An optical table's top must not ring when a stage or shutter moves, and 900 of these layers a year, three to a table, turn its bending into heat. Two lie together between a 3 mm core skin and a stiff steel plate 15 mm thick, and one lies between that plate and the 5 mm bottom skin, with 30 mm of height for all three; board-lined walls stand 1,222 x 922 mm apart around them. An air spring near each corner presses up through the bottom skin with at most 2.7 kN on a disc 168 mm across, and the layers stay enclosed at 10 to 40 °C.

The layer works in shear: when the top bends, the steel on its two faces slides in opposite directions and the rubber between them loses energy. Nitrile rubber suits this, because it damps well at room temperature and bonds to steel with epoxy. How quickly the ringing dies is still to be tested.

All three sheets are 10 mm thick. Two make the 20 mm layer above the steel plate and one the layer below, so a single cut part serves both places. Over a spring the pressure is at most 2,700 / 22,200 = 0.12 MPa, which barely squeezes a wide sheet.

The sheet is cut flat to 1,218 x 918 mm with 3 mm corners, the outline of the steel plate, so the whole plate is bonded. That leaves 2 mm to the linings on every side, room for the edge to bulge and for cutting error. It has no holes, since nothing passes through the layers.

The part in FreeCAD (millimetres):

```python
"""Damping sheet."""

import FreeCAD as App
import Part
from FreeCAD import Vector

LENGTH = 1250
WIDTH = 950
SKIN_R = 3
WALL_IN, WALL_T, LINER_T, LINER_GAP = 2, 2, 10, 2  # a board lines each wall
INNER_L, INNER_W = (size - 2 * (WALL_IN + WALL_T + LINER_T) for size in (LENGTH, WIDTH))
PLATE_L, PLATE_W = INNER_L - 2 * LINER_GAP, INNER_W - 2 * LINER_GAP
DAMPING_T = 10
length = PLATE_L
width = PLATE_W
thickness = DAMPING_T
radius = SKIN_R

piece = Part.makeBox(length, width, thickness, Vector(-length / 2, -width / 2, 0))
if radius:
    corners = [
        e
        for e in piece.Edges
        if e.BoundBox.ZLength > thickness / 2
    ]
    piece = piece.makeFillet(radius, corners)

result = piece
Part.show(result)
```
